Twelve a year: the upright that holds the camera head above the roof of a remote-controlled mine-clearing vehicle, so that the operator can see past the tool.

Datum: top of the stool on the roof. The stool is a bridge bent from 9.53 mm steel plate, 150 mm wide across the vehicle, 70 mm long and 126 mm high, open in front and behind. The post stands there in a welded steel collar with a bore of 44.75 mm, 34 mm high. It ends 461.3 mm up, under a steel flange of 104 mm, which is welded on. Stool and flange each have a 24 mm hole on the axis, and an 8 mm camera cable must run between them, protected from branches.

The head weighs about 12 kg, with its centre 520 mm up. A branch may pull on it with 1 kN. The working tool shakes the hull at 12 Hz, and the picture must stay steady.

The cable has to be protected, so the post is a tube and the cable runs inside. Round tube is also equally stiff towards a branch from any side.

The collar calls for an outside of 44.45 mm, a stock size. With a wall of 3 mm the section modulus is 3,790 mm³, and the branch's 520 Nm gives 137 MPa, well under the 355 MPa of S355.

Steadiness is the closer question. At the head's centre the tube yields 2.6 mm under 1 kN, a stiffness of 378 N/mm. With 12 kg on top it would swing at about 28 Hz, more than twice the tool's 12 Hz. That is on a rigid foot, and the stool is not one. A push of 1 kN fore or aft twists its top plate: 260 Nm to each side, over some 38 mm of strip with a torsion constant of 18,500 mm⁴, turns the post's foot by 0.0067 rad, which is 3.5 mm at the head. The strip's held ends may halve that. Tube and stool together then swing at about 19 to 22 Hz, less than twice 12 Hz, and the tool's second harmonic at 24 Hz passes through that range when the tool runs up or is slowed by its work. A steady picture is therefore not yet shown. It has to be measured, and if the picture shakes, the stool is what to stiffen first; a thicker tube alone would gain little.

The bore of 38.45 mm leaves plenty of room for the cable. S355 can be welded to collar and flange without special care. The part is a piece of tube sawn square to 461.3 mm, with no holes and no other work.

The model, in build123d:

```python
"""Mast post."""

from build123d import *

T6 = 6.35
ROOF_Z = 1690
MAST_D = 44.45
STOOL_H = 126
MAST_Z = ROOF_Z + T6 + STOOL_H
HEAD_Z = 2290
MAST_L = HEAD_Z - T6 - MAST_Z
MAST_WALL = 3


def circles(d, spots=((0, 0),), on=Plane.XY, bore=0):
    with BuildSketch(on) as sketch:
        with Locations(*spots):
            Circle(d / 2)
            if bore:
                Circle(bore / 2, mode=Mode.SUBTRACT)
    return sketch.sketch


with BuildPart() as piece:
    extrude(circles(MAST_D, bore=MAST_D - 2 * MAST_WALL), amount=MAST_L)

result = piece.part
```
